The two uprights of a serving robot need a tie at the top, which also carries the screen. Datum: centreline x 0, upright's middle y 0 (rearward positive), h measured along the uprights.

Each upright is hollow, 9 × 64 mm inside, and open at the top, which slants from h 765 at the inner face to h 775 at the outer one; the cavity's outer wall lies at x ±228.5. M5 screws come through it at h 742 and 764, y 0.

The screen's neck sits on a level face at h 803: M5 at (±12,−5) and (±12,21). On the same face: hood, M4 at (±44,4); cable sockets, M3 at (±37.5,17.25) and (±48.5,17.25). Arch covers clamp from both sides at (±195,0), where the underside must be at h 828; their screws are 3.5 mm. Cables run along the rear from y 32.5, and the sockets' tails hang down there from y 31.5.

Allow 100 N in any direction at the screen's middle, 165 mm above the neck's face and 111 mm ahead of y 0, and 15 N m at each upper corner from sideways sway. One per robot, 4,000 a year.

All the faces lie along one line across the robot, so a single strip can follow them: S235, 5 mm thick and 62 mm wide, with six bends. It goes down into each upright, across at 828 mm, and down a slope to the neck's seat. No welding is needed.

The uprights' cavities and the cables set the width: 1 mm of play at each edge in the cavity, 1.5 mm to the cables and 0.5 mm to the sockets' tails.

Pushing the screen back twists each half with 100 × 0.165 / 2 = 8.3 N m. Over b t² / 3 = 517 mm³ that is 16 MPa. Pulling it forward and down, square to the full lever of √(165² + 111²) = 199 mm, makes that 10 N m and 19 MPa. Pushed sideways, even 8.3 and 15 N m added together, at the neck's screw holes with 52 mm of net width, give 23,300 / 217 = 107 MPa, against 235.

Five millimetres also gives the M5 screws one diameter of thread, so no loose nuts are needed inside the uprights. The lower ends have rounded corners to find their way in. The strip is laser-cut, bent from the ends inward, drilled, tapped and zinc-plated.

The part in FreeCAD (millimetres):

```python
"""Bridge."""

from math import sin, tan

import FreeCAD as App
import Part
from FreeCAD import Vector

SIDES = (1, -1)  # the robot's left is +x; the screen faces -y
CLEARANCE = {3: 3.4, 4: 4.5, 5: 5.5, 6: 6.6, 8: 9}  # ISO 273 medium
COVER_WALL = 2.5
INNER_X = 211
ARCH_SCREW_X = 195
HEAD_LEAD_D = 5
CORE_X = INNER_X + COVER_WALL
CORE = (18, 70)
CORE_WALLS = (6, 3)
BRIDGE_H, BRIDGE_T, BRIDGE_W, BRIDGE_END, BRIDGE_SLOPE = 828, 5, 62, 732, (123, 71)
BRIDGE_SCREWS_H = (742, 764)
NECK_H = 803
NECK_SCREWS = [(s * 12, y) for s in SIDES for y in (-5, 21)]
HOOD_SCREWS = [(s * 44, 4) for s in SIDES]
ARCH_CABLE_Y = 35
ARCH_SOCKET, ARCH_SOCKET_X, ARCH_SOCKET_HOLES = (20, 12.5, 16), 43, [(s * 5.5, -14) for s in SIDES]
ARCH_SOCKET_Y = ARCH_CABLE_Y + (HEAD_LEAD_D - ARCH_SOCKET[1]) / 2
ARCH_SOCKET_SCREWS = [(s * ARCH_SOCKET_X + x, ARCH_SOCKET_Y + y) for s in SIDES for x, y in ARCH_SOCKET_HOLES]

FRONT = Vector(0, -1, 0)


def outline(corners):
    """A closed outline in the XZ plane through corners (x, z, radius)."""
    points = [Vector(x, 0, z) for x, z, _ in corners]
    ends = []
    for k, (_, _, radius) in enumerate(corners):
        here = points[k]
        if not radius:
            ends.append((here, None, here))
            continue
        back = (points[k - 1] - here).normalize()
        on = (points[(k + 1) % len(points)] - here).normalize()
        half = back.getAngle(on) / 2
        reach = radius / tan(half)
        crown = here + (back + on).normalize() * (radius / sin(half) - radius)
        ends.append((here + back * reach, crown, here + on * reach))
    edges = []
    for (start, crown, end), following in zip(ends, ends[1:] + ends[:1]):
        if crown is not None:
            edges.append(Part.Arc(start, crown, end).toShape())
        if (following[0] - end).Length > 1e-6:
            edges.append(Part.LineSegment(end, following[0]).toShape())
    return Part.Face(Part.Wire(edges))


def shifted(corners, by):
    """An open line of corners, moved to its left; its radii stay concentric."""
    points = [Vector(c[0], 0, c[1]) for c in corners]
    lefts = [FRONT.cross(b - a).normalize() for a, b in zip(points, points[1:])]
    moved = []
    for corner, here, a, b in zip(corners, points, lefts[:1] + lefts, lefts + lefts[-1:]):
        spot = here + (a + b) * (by / (1 + a.dot(b)))
        radius = corner[2] if len(corner) > 2 else 0
        turn = 1 if a.cross(b).dot(FRONT) > 0 else -1
        moved.append((spot.x, spot.z, radius - by * turn if radius else 0))
    return moved


def both_sides(half):
    """Corners of the +x half, followed by their mirror images."""
    return [*half, *((-x, z) for x, z in reversed(half))]


def bent(outside, thickness):
    """Section of bent sheet: corners of one face, the metal on their left, inside radius one thickness."""
    middle = [(x, z, 1.5 * thickness if 0 < k < len(outside) - 1 else 0)
              for k, (x, z, _) in enumerate(shifted(outside, thickness / 2))]
    return outline(shifted(middle, -thickness / 2) + shifted(middle, thickness / 2)[::-1])


def holes(places, diameter, depth, way=Vector(0, 0, 1)):
    """Cutters for holes from each place along way."""
    return [Part.makeCylinder(diameter / 2, depth, place, way) for place in places]


def drill(spots, diameter, depth, z=0.0):
    return holes([Vector(x, y, z) for x, y in spots], diameter, depth)


leg_x, top = CORE_X + CORE[0] - CORE_WALLS[1], BRIDGE_H + BRIDGE_T
section = bent(both_sides([(leg_x, BRIDGE_END), (leg_x, top), (BRIDGE_SLOPE[0], top), (BRIDGE_SLOPE[1], NECK_H)]), BRIDGE_T)
section.translate(Vector(0, -BRIDGE_W / 2, 0))
bridge = section.extrude(Vector(0, BRIDGE_W, 0))

# round the lower corners of the legs
leg_corners = [e for e in bridge.Edges
               if abs(e.CenterOfMass.z - BRIDGE_END) < 1e-3 and abs(abs(e.CenterOfMass.y) - BRIDGE_W / 2) < 1e-3]
bridge = bridge.makeFillet(5, leg_corners)

cutters = []
for s in SIDES:
    cutters += holes([Vector(s * leg_x, 0, h) for h in BRIDGE_SCREWS_H], 5, BRIDGE_T, Vector(-s, 0, 0))
cutters += drill([(s * ARCH_SCREW_X, 0) for s in SIDES], CLEARANCE[4], BRIDGE_T, BRIDGE_H)
cutters += drill(NECK_SCREWS, 5, BRIDGE_T, NECK_H - BRIDGE_T)
cutters += drill(HOOD_SCREWS, 4, BRIDGE_T, NECK_H - BRIDGE_T)
cutters += drill(ARCH_SOCKET_SCREWS, 3, BRIDGE_T, NECK_H - BRIDGE_T)

result = bridge.cut(cutters)
Part.show(result)
```
